- Holds a thin mast upright on a drone's deck; a compass and satellite receiver sits on top.
- Datum: the deck's upper face, on the mast's axis.
- Mast: aluminium rod, 4 mm across, 110 long, its lower end 12 mm above the deck. A cable is tied to it from 58 mm upward.
- Deck: 1.5 mm thick, with four 2.7 mm holes on a 19 mm circle. Screws can be driven only from below.
- Room: the deck's edge is 13 mm from the axis, and a screw head stands 14.4 mm from it.
- Load: 40 g at about 130 mm height, at three times gravity.
- The mast must not wobble, since that shakes the compass.
- Made for 300 aircraft a year, flown in dry weather.

What matters here is a long grip on the rod and a wide stance on the deck. The load itself is small: 0.04 kg x 3 g is 1.2 N.

The rod is bonded in a 4.1 mm bore, 20 mm deep, from 12 to 32 mm above the deck. Five diameters of grip keep it upright while the adhesive sets, and the bore's floor sets its height. The foot ends well below the first cable tie.

The flange is 24 mm across, 1 mm inside the deck's edge. It is 4 mm thick and tapped M2.5, so 5 mm screws from below get 3.5 mm of thread and don't stand out on top. Above it, a 14 mm body rises to 20 mm, and a cone tapers from 11 to 7 mm where less metal is needed. The foot is turned from 6061-T6 bar; only the four threads need a jig.

The model, in OpenSCAD:

```openscad
// Mast foot.

$fn = 96;

M25 = 2.5;
MAST_BORE = 4.1;
MAST_FROM = 12;
FOOT_D = 24;
FOOT_T = 4;
FOOT_BODY = 14;
FOOT_SHOULDER = 20;
FOOT_CONE = [11, 7];
FOOT_H = 32;
FOOT_PCD = 19;

eps = 0.01;

FOOT_SCREWS = [for (a = [45, 135, 225, 315]) FOOT_PCD / 2 * [cos(a), sin(a)]];
FOOT_OUTSIDE = [
    [FOOT_CONE[1] / 2, FOOT_H],
    [FOOT_CONE[0] / 2, FOOT_SHOULDER],
    [FOOT_BODY / 2 - 1, FOOT_SHOULDER],
    [FOOT_BODY / 2, FOOT_SHOULDER - 1],
    [FOOT_BODY / 2, FOOT_T],
    [FOOT_D / 2, FOOT_T],
    [FOOT_D / 2, 0]
];

module foot() {
    difference() {
        rotate_extrude()
            polygon(concat(
                [[0, MAST_FROM], [MAST_BORE / 2, MAST_FROM], [MAST_BORE / 2, FOOT_H]],
                FOOT_OUTSIDE,
                [[0, 0]]
            ));
        for (p = FOOT_SCREWS)
            translate([p[0], p[1], -eps])
                cylinder(d = M25, h = FOOT_T + 2 * eps);
    }
}

foot();
```
